A drive wheel's fork is steered by a pinion, through a gear that turns with the fork. 120 of these gears are needed a year.

Heights count from the fork's flat top face, on the steering axis. The fork has a centring spigot, 155.94 mm across and 3 mm high. The steering bearing's outer ring, 210 mm across and 25 mm high, must be centred on the same axis, with its underside 10 mm up. Twelve M8 screws on a 187 mm circle clamp bearing, gear and fork together.

The pinion has 20 teeth of module 2.5, stands 150 mm from the axis, and spans heights 2 to 32. It must turn five times for one turn of the fork. Peak steering torque is 540 N m, and the wheel should not rattle about its heading. Fixed stop pegs begin 132 mm from the axis, and a fixed plate lies 40 mm up.

Five times 20 teeth makes 100, and (100 + 20) x 2.5 / 2 gives the 150 mm distance. The tips reach 127.5 mm, clear of the pegs.

I make gear and bearing seat one piece. A floor 10 mm thick has a 156 mm bore for the spigot, and above it a 210 mm recess takes the bearing. Both are turned on one axis, so the teeth run true to the bearing. Twelve 9 mm holes pass the screws.

The teeth are 30 mm high and share 28 mm with the pinion. At 540 N m the tooth force is 540 / 0.125 = 4.3 kN, or 62 N/mm² over 28 x 2.5 mm. A form factor of 2.2 brings that to about 140 N/mm² at the root, moderate for 42CrMo4. Nearly 17 mm of rim stays behind the teeth. They are hobbed 0.12 mm thin for a small, steady backlash.

The model, in CadQuery:

```python
"""Ring gear."""

import math
import cadquery as cq


def polar(radius, angle):
    return (radius * math.cos(math.radians(angle)), radius * math.sin(math.radians(angle)))


def ring(d, count, start=0):
    return [polar(d / 2, start + 360 * k / count) for k in range(count)]


CLEAR = {3: 3.4, 4: 4.5, 5: 5.5, 6: 6.6, 8: 9, 10: 11, 12: 13.5, 16: 17.5, 20: 22}  # ISO 273 medium
MODULE = 2.5
GEAR_TEETH = 100
GEAR_H = 30
GEAR_FLOOR = 10
BACKLASH = 0.12
SLEW = (90, 210, 25)  # crossed roller ring RU148
SLEW_OUTER = ring(187, 12, 15)
GEAR_BORE = 156


def turned(*profile):
    """Revolves (diameter, z) points about z."""
    points = [(d / 2, z) for d, z in profile]
    return cq.Workplane("XZ").polyline(points).close().revolve(360, (0, 0), (0, 1))


def toothed(teeth):
    """Involute spur gear, 20 degrees, with a tooth on +x."""
    pitch, pressure = MODULE * teeth / 2, math.radians(20)
    base, root, tip = pitch * math.cos(pressure), pitch - 1.25 * MODULE, pitch + MODULE
    involute = lambda angle: math.tan(angle) - angle
    half = lambda r: 180 / teeth - math.degrees((math.pi * MODULE / 2 - BACKLASH) / (2 * pitch) + involute(pressure) - involute(math.acos(min(base / r, 1))))
    start = max(base, root + 0.3 * MODULE)
    radii = [start + (tip - start) * (k / 4) ** 1.5 for k in range(5)]
    foot = half(start) - math.degrees(0.28 * MODULE / root)
    bend, bend_angle = root + 0.37 * (start - root), 0.72 * half(start) + 0.28 * foot

    gear = cq.Workplane("XY").moveTo(*polar(tip, 180 / teeth - half(tip)))
    for k in range(teeth):
        gap = 360 * (k + 0.5) / teeth
        gear = (
            gear.spline([polar(r, gap - half(r)) for r in radii[-2::-1]], includeCurrent=True)
            .threePointArc(polar(bend, gap - bend_angle), polar(root, gap - foot))
            .threePointArc(polar(root, gap), polar(root, gap + foot))
            .threePointArc(polar(bend, gap + bend_angle), polar(start, gap + half(start)))
            .spline([polar(r, gap + half(r)) for r in radii[1:]], includeCurrent=True)
            .threePointArc(polar(tip, gap + 180 / teeth), polar(tip, gap + 360 / teeth - half(tip)))
        )
    return gear.close()


bore = turned(
    (0, 0),
    (GEAR_BORE, 0),
    (GEAR_BORE, GEAR_FLOOR),
    (SLEW[1], GEAR_FLOOR),
    (SLEW[1], GEAR_H - 1),
    (SLEW[1] + 2, GEAR_H),
    (0, GEAR_H),
)
screws = cq.Workplane("XY").pushPoints(SLEW_OUTER).circle(CLEAR[8] / 2).extrude(GEAR_FLOOR)

result = toothed(GEAR_TEETH).extrude(GEAR_H).cut(bore).cut(screws)
```
